- Clamps the outer rings of a bearing pair into a housing, and carries two end-stop buffers.
- Datum: screw axis and the housing's face.
- Rings: 28 outside, in a 28 mm bore, their first face 2 mm below the housing's face. Ring widths vary. Only the outer ring, from 24 mm outward, may be touched.
- Housing threads: M4 at (±13.5, ±13.5).
- A collar 16.5 mm in diameter turns in the middle.
- Buffers: M4 studs 5 long at y = ±18.5, on axis height.
- A ball nut with raised screw heads comes up to the buffers; the heads line up with the housing threads.
- Room: 60 wide, 22 above the axis, 36 below, 7 mm out from the housing's face. From 15 to 18 mm above the axis the lid's lips leave only 47 of the width, in the middle.
- Bearings push outward with 1.07 kN. A runaway pushes the buffers inward with 4.7 kN in all.
- Make 1,000 a year.

The plate must press on the rings and never on the housing, or a narrow ring would stay loose. A spigot 2.5 long reaches the rings and holds the plate 0.5 mm off the housing. It is relieved to 24 mm inside, so it bears on the outer ring only. Spigot end and plate face are milled in one clamping.

The plate is C45, 52 × 40 × 5.5 mm. Each buffer pushes 2,350 N at 5 mm outside the screw holes. Through the countersinks 21 mm of width is left: 6 × 2,350 × 5 / (21 × 5.5²) = 111 MPa. The plate rests on the rings, so it bends most across the bore, where 22 mm is left. If the rings push back evenly all round, each half of their push acts 8.1 mm from the axis, 10.4 mm inside the buffer: 6 × 2,350 × 10.4 / (22 × 5.5²) = 220 MPa, about two thirds of the steel's yield.

The M4 screws are countersunk, which leaves more room for the nut's screw heads on the same lines. The buffer threads go through and take the full 5 mm of stud. An 18 mm bore clears the turning collar by 0.75 mm. The corners have a radius of 16 mm, which clears the lid's lips by over 1 mm.

CAD program (CadQuery, mm):

```python
"""Retainer. The origin is on the screw axis, in the plate's outer face; x points into the housing, whose face is at x = 6, and z points up."""

import cadquery as cq

LEAD_IN = 0.5  # chamfer of bores and spigots
CLEAR = {3: 3.4, 4: 4.5, 5: 5.5}
SUNK_HEAD = {3: 6.72, 4: 8.96}
FIXED_BEARING_D = 28  # 7001
HOUSING_SHOULDER_D = 24
RETAINER = (52, 40, 5.5)  # width, height, thickness
RETAINER_R = 16
RETAINER_SPIGOT = 2.5
RETAINER_PILOT = FIXED_BEARING_D - 0.1
RETAINER_BORE = 18
RETAINER_SCREW = 13.5
NEAR_BUFFER_Y = 18.5
SIDES = (-1, 1)

RETAINER_BUFFER_HOLES = [(0, s * NEAR_BUFFER_Y) for s in SIDES]

width, height, thick = RETAINER
retainer = (
    cq.Workplane("YZ")
    .rect(width, height)
    .extrude(thick)
    .edges("|X")
    .fillet(RETAINER_R)
)

# A round boss with its lead-in.
retainer = (
    retainer.faces(">X")
    .workplane()
    .circle(RETAINER_PILOT / 2)
    .extrude(RETAINER_SPIGOT)
    .faces(">X")
    .edges()
    .chamfer(LEAD_IN)
)

retainer = (
    retainer.faces(">X")
    .workplane()
    .cboreHole(RETAINER_BORE, HOUSING_SHOULDER_D, RETAINER_SPIGOT)  # it bears on the outer ring only
)

outer_face = cq.Workplane("ZY")
retainer = (
    retainer.copyWorkplane(outer_face)
    .rarray(2 * RETAINER_SCREW, 2 * RETAINER_SCREW, 2, 2)
    .cskHole(CLEAR[4], SUNK_HEAD[4], 90)
)
retainer = (
    retainer.copyWorkplane(outer_face)
    .pushPoints(RETAINER_BUFFER_HOLES)
    .hole(4)  # tapped through
)

result = retainer
```
